Second reduction wheel of a servo, 100,000 a year. It takes its drive from one pinion and hands it to another that is pressed into it, at 0.154 N m when the servo stalls. Greased, inside a sealed case.

Heights are from the lower face of its teeth, on its own axis.

- Driving pinion: 10 teeth, module 0.3, shift +0.4, 9.0 mm away, teeth from −0.35 to 1.65 mm. Reduction 5:1.
- Pressed-in pinion: 10 teeth, module 0.4, shift +0.4. Its stub is toothed too, 4.2 mm across, from 2.75 to 5.1 mm; full teeth start above that.
- A fixed bridge, 6.8 mm across, stands on the axis under the wheel and reaches up to 2.65 mm.
- Another pinion, 7.7 mm across, turns 9.0 mm away, above 1.65 mm.

The wheel has to mesh low down and hold its pinion high up, with a fixed bridge in between. So it is a thin toothed disc with a tall hub, hollowed from below.

It has 50 teeth of module 0.3, with a shift of −0.4 to keep the 9.0 mm centre distance. The tooth force is 0.154 N m / 7.5 mm = 21 N. On a 1.3 mm face that gives about 21 / (1.3 × 0.3 × 0.3) = 180 MPa at the root. Brass C360 yields near 310 MPa and cuts freely, so it will do.

The cup is 7.4 mm across and 2.85 mm deep, which clears the bridge by 0.3 mm round it and 0.2 mm above. The hub is 9.6 mm, so its wall is 1.1 mm and it passes the neighbouring pinion with 0.35 mm to spare.

The blank is turned from bar and cupped from the other end. A socket shaped to the stub is broached through the remaining 2.25 mm, 0.015 mm tight. Its teeth carry the torque. The outer teeth are then hobbed.

The part in build123d (millimetres):

```python
"""Wheel 2."""

import math
from typing import NamedTuple
from build123d import *

LEAD_IN = 0.3


class Gear(NamedTuple):
    module: float
    teeth: int
    shift: float
    backlash: float = 0.02
    topped: float = 0.0  # turned off the tip diameter

    @property
    def pitch_d(self):
        return self.module * self.teeth

    @property
    def tip_d(self):
        return self.module * (self.teeth + 2 + 2 * self.shift) - self.topped

    @property
    def root_d(self):
        return self.module * (self.teeth - 2.5 + 2 * self.shift)


PRESSURE_ANGLE = 20
MOTOR_PINION, WHEEL_1 = Gear(0.3, 9, 0.45, 0.01, topped=0.04), Gear(0.3, 51, -0.45, 0.04)  # a freer mesh, since the glued motor doesn't float as the gears do
PINION_1, WHEEL_2 = Gear(0.3, 10, 0.4, topped=0.04), Gear(0.3, 50, -0.4)
PINION_2, WHEEL_3 = Gear(0.4, 10, 0.4, topped=0.04), Gear(0.4, 35, -0.4)
PINION_3 = Gear(0.6, 10, 0.4)
CENTRE_PIN_L = 11.8
END_PIN_L = 7.8
PROUD = 0.1
TOOTH_BREAK = 0.1
GEAR_FLOAT, PIN_FLOAT, WHEEL_GAP = 0.2, 0.25, 0.35
INSERT_L = 1.5
Z_TOP_INSERT = 36.1
WHEEL_1_T, WHEEL_2_T, WHEEL_3_T = 0.8, 1.3, 1.7
HUB_D, CUP_D, Z_HUB_TOP = 9.6, 7.4, 33.4
Z_PIN_TOP = Z_TOP_INSERT + INSERT_L - PIN_FLOAT
Z_GEAR_1 = Z_PIN_TOP - CENTRE_PIN_L + INSERT_L
Z_WHEEL_2 = Z_GEAR_1 + PROUD + WHEEL_1_T + WHEEL_GAP
Z_GEAR_2 = Z_PIN_TOP - END_PIN_L + INSERT_L
Z_GEAR_3 = Z_WHEEL_2 + WHEEL_2_T + WHEEL_GAP
Z_GEAR_TOP = Z_TOP_INSERT - GEAR_FLOAT
STUB_1_D, STUB_2_D, STUB_3_D, STUB_PRESS = 3.2, 4.2, 6.2, 0.015
MOTOR_PINION_L = 1.8
UP = (Align.CENTER, Align.CENTER, Align.MIN)


def level(z):
    return Plane.XY.offset(z)


def polar(r, angle):
    return r * math.cos(angle), r * math.sin(angle)


def half_tooth(gear, r):
    """Half the angle that an involute tooth takes at radius r."""
    alpha = math.radians(PRESSURE_ANGLE)
    at_r = math.acos(min(1, gear.pitch_d / 2 * math.cos(alpha) / r))
    thickness = gear.module * (math.pi / 2 + 2 * gear.shift * math.tan(alpha)) - gear.backlash
    return thickness / gear.pitch_d + math.tan(alpha) - alpha - math.tan(at_r) + at_r


def tooth_gaps(gear, z):
    """The gaps between involute teeth, with round roots; one tooth points along +X."""
    tip, root = gear.tip_d / 2 + 0.05 * gear.module, gear.root_d / 2
    foot = root + 0.2 * gear.module
    start = max(foot, gear.pitch_d / 2 * math.cos(math.radians(PRESSURE_ANGLE)))
    radii = [start + (tip - start) * (k / 4) ** 1.5 for k in range(5)]

    def flank(r, side):
        return polar(r, side * (math.pi / gear.teeth - half_tooth(gear, r)))

    with BuildSketch() as gap:
        with BuildLine():
            for side in (-1, 1):
                Spline([flank(r, side) for r in radii])
                if start > foot:
                    Line(flank(foot, side), flank(start, side))
            ThreePointArc(flank(foot, -1), (root, 0), flank(foot, 1))
            ThreePointArc(flank(tip, -1), (tip, 0), flank(tip, 1))
        make_face()
    with BuildSketch(level(z)) as gaps:
        with PolarLocations(0, gear.teeth, start_angle=180 / gear.teeth):
            add(gap.sketch)
    return gaps.sketch


def socket_corners(pinion, stub_d):
    """Corners of the broached hole in a wheel that takes a pinion's stub spline, tight on its lands."""
    tip, root = (stub_d - STUB_PRESS) / 2, pinion.root_d / 2
    foot = root + 0.25 * pinion.module
    side = [(r, half_tooth(pinion, r)) for r in (foot, (foot + tip) / 2, tip)]
    tooth = [*[(r, -a) for r, a in side], (tip, 0), *side[::-1], (root, math.pi / pinion.teeth)]
    return [polar(r, 2 * math.pi * k / pinion.teeth + a) for k in range(pinion.teeth) for r, a in tooth]


def turned(profile):
    """A half section in the XZ plane, from (diameter, z) corners."""
    with BuildSketch(Plane.XZ) as section:
        Polygon(*[(d / 2, z) for d, z in profile], align=None)
    return section.sketch


def disc_profile(gear, t):
    b, d = TOOTH_BREAK, gear.tip_d
    return [(d - 2 * b, 0), (d, b), (d, t - b), (d - 2 * b, t)]


def pinion_profile(gear, length, stub_d, stub_l):
    """Stub spline at the bottom, full teeth above."""
    b, d = TOOTH_BREAK, gear.tip_d
    return [(stub_d - 4 * b, 0), (stub_d, 2 * b), (stub_d, stub_l), (d, stub_l), (d, length - b), (d - 2 * b, length)]


PROFILES = {
    "Motor pinion": disc_profile(MOTOR_PINION, MOTOR_PINION_L),
    "Pinion 1": pinion_profile(PINION_1, Z_GEAR_3 - Z_GEAR_1, STUB_1_D, PROUD + WHEEL_1_T),
    "Pinion 2": pinion_profile(PINION_2, Z_GEAR_TOP - Z_GEAR_2, STUB_2_D, Z_HUB_TOP - Z_GEAR_2),
    "Pinion 3": pinion_profile(PINION_3, Z_GEAR_TOP - Z_GEAR_3, STUB_3_D, PROUD + WHEEL_3_T),
    "Wheel 1": disc_profile(WHEEL_1, WHEEL_1_T),
    "Wheel 2": [*disc_profile(WHEEL_2, WHEEL_2_T), (HUB_D, WHEEL_2_T), (HUB_D, Z_HUB_TOP - Z_WHEEL_2 - LEAD_IN), (HUB_D - 2 * LEAD_IN, Z_HUB_TOP - Z_WHEEL_2)],
    "Wheel 3": disc_profile(WHEEL_3, WHEEL_3_T),
}
CUP_DEPTH = Z_GEAR_2 + PROUD - Z_WHEEL_2
name = "Wheel 2"
gear = WHEEL_2
width = WHEEL_2_T
mate = PINION_2
stub_d = STUB_2_D
cup_depth = CUP_DEPTH

profile = PROFILES[name]
height = profile[-1][1]
with BuildPart() as part:
    revolve(turned([(0, 0), *profile, (0, height)]), Axis.Z)
    if cup_depth:
        Cylinder(CUP_D / 2, cup_depth, align=UP, mode=Mode.SUBTRACT)
    with BuildSketch():
        Polygon(*socket_corners(mate, stub_d), align=None)
    extrude(amount=height, mode=Mode.SUBTRACT)
    extrude(tooth_gaps(gear, 0), width, mode=Mode.SUBTRACT)

result = part.part
```
